- Connects two pairs of battery cells in series, and gives a monitoring wire its place.
- Datum: the middle between the four cells, on their end faces (mm).
- Cells: type 18650, steel cans 18.4 across, with centres at x ±9.8, y ±9.8. The two at x -9.8 have their positive end here: a button 6.6 across, round which the can's rim, which is negative, lies 1.2 lower. All four must be joined, with little heat into the cells.
- Monitoring wire: 1 mm, soldered at x 0, y -21.6, outside the cells.
- The next identical link lies 39.2 further along x. Keep at least 5 between them.
- Current: 1.8 A on average, 5.9 A at most; the fuse is 7.5 A.
- Dry, inside a sealed case, up to 60 °C.
- Five in each pack: 200,000 a year.

200,000 flat pieces a year call for a stamping tool. The material has to weld to steel cans, so it is mild steel, 0.3 mm thick, with 3 µm of nickel against rust and for soldering.

- The plate is 29.6 x 29.6 mm. It reaches 5 mm past each cell's centre, which leaves room for the welds, and stays 9.6 mm from the next link.
- Steel conducts less well than copper, but the path is short and wide. Across the middle hole the section is (29.6 - 3) x 0.3 = 8 mm². Over 19.6 mm that gives about 0.3 milliohm, or 11 mW at 5.9 A.
- A tab 5 mm wide runs out to 22.1 mm from the middle. The wire is soldered there, away from the cells.
- There is a 3 mm hole in the middle, and the corners are rounded.
- On bare cells the plate would not be safe. At the two positive ends it crosses the can's negative rim with only 1.2 mm of air between; pressed down there, it would short the cell, and the fuse can't stop that current. So each positive end gets a self-adhesive insulating ring before the link is welded on: 18 mm across, with an 8 mm hole and 0.2 mm thick. It covers the rim and leaves the button free. That takes two rings for each link, 400,000 a year.
- The cells may get only little heat. If the plate were whole between the two electrodes of a spot welder, at 0.3 mm much of the current would run through the plate and not through the weld, and more current would be needed. So each cell has a slot 1 mm wide between its welds, with one electrode on each side: from the edges at x ±14.8, along y ±9.8, 9 mm long. It ends 4 mm past the cell's centre, so it parts the plate over the whole button, which reaches 3.3 mm. The slots stop 5.8 mm short of the middle, so they take nothing from the section across the middle hole.

The model, in FreeCAD:

```python
"""Series link. Each positive end under it first gets an insulating ring, 18 x 8 x 0.2."""

import math
import FreeCAD as App
import Part
from FreeCAD import Vector

CELL_PITCH = 19.6
LINK_T = 0.3


def outline(corners):
    """A closed wire through corners (u, v, radius), anticlockwise."""
    spots, arcs = [Vector(u, v, 0) for u, v, _ in corners], []
    for k, (_, _, r) in enumerate(corners):
        tip = spots[k]
        a, b = (tip - spots[k - 1]).normalize(), (spots[(k + 1) % len(spots)] - tip).normalize()
        turn = a.getAngle(b)
        reach = r * math.tan(turn / 2)
        arcs.append((tip - a * reach, tip + (b - a).normalize() * (r / math.cos(turn / 2) - r), tip + b * reach))
    edges = []
    for before, arc in zip(arcs[-1:] + arcs, arcs):
        edges += [Part.LineSegment(before[-1], arc[0]).toShape(), Part.Arc(*arc).toShape()]
    return Part.Wire(edges)


def link_corners(width):
    half, reach, tab = width / 2, CELL_PITCH / 2 + 5, CELL_PITCH + 2.5
    return [(-half, reach, 1), (-half, -reach, 1), (-2.5, -reach, 0.5), (-2.5, -tab, 1), (2.5, -tab, 1), (2.5, -reach, 0.5), (half, -reach, 1), (half, reach, 1)]


def slot(x, y, length, width):
    """A round-ended slot along x, centred on (x, y), as a solid of the link's thickness."""
    r = width / 2
    end, straight = length / 2, length / 2 - r
    wire = Part.Wire([
        Part.LineSegment(Vector(x - straight, y - r, 0), Vector(x + straight, y - r, 0)).toShape(),
        Part.Arc(Vector(x + straight, y - r, 0), Vector(x + end, y, 0), Vector(x + straight, y + r, 0)).toShape(),
        Part.LineSegment(Vector(x + straight, y + r, 0), Vector(x - straight, y + r, 0)).toShape(),
        Part.Arc(Vector(x - straight, y + r, 0), Vector(x - end, y, 0), Vector(x - straight, y - r, 0)).toShape(),
    ])
    return Part.Face(wire).extrude(Vector(0, 0, LINK_T))


LINK_WIDTHS, LINK_HOLE = (CELL_PITCH + 10, 10), 3
SLOT_W, SLOT_L = 1, 9  # between the two welds on each cell, in from the plate's edge
width = LINK_WIDTHS[0]

link = Part.Face(outline(link_corners(width))).extrude(Vector(0, 0, LINK_T))
link = link.cut(Part.makeCylinder(LINK_HOLE / 2, LINK_T))
for x in (-width / 2, width / 2):  # centred on the plate's edges, so that half of each slot's length lies in the plate
    for y in (-CELL_PITCH / 2, CELL_PITCH / 2):
        link = link.cut(slot(x, y, 2 * SLOT_L, SLOT_W))

result = link
Part.show(result)
```
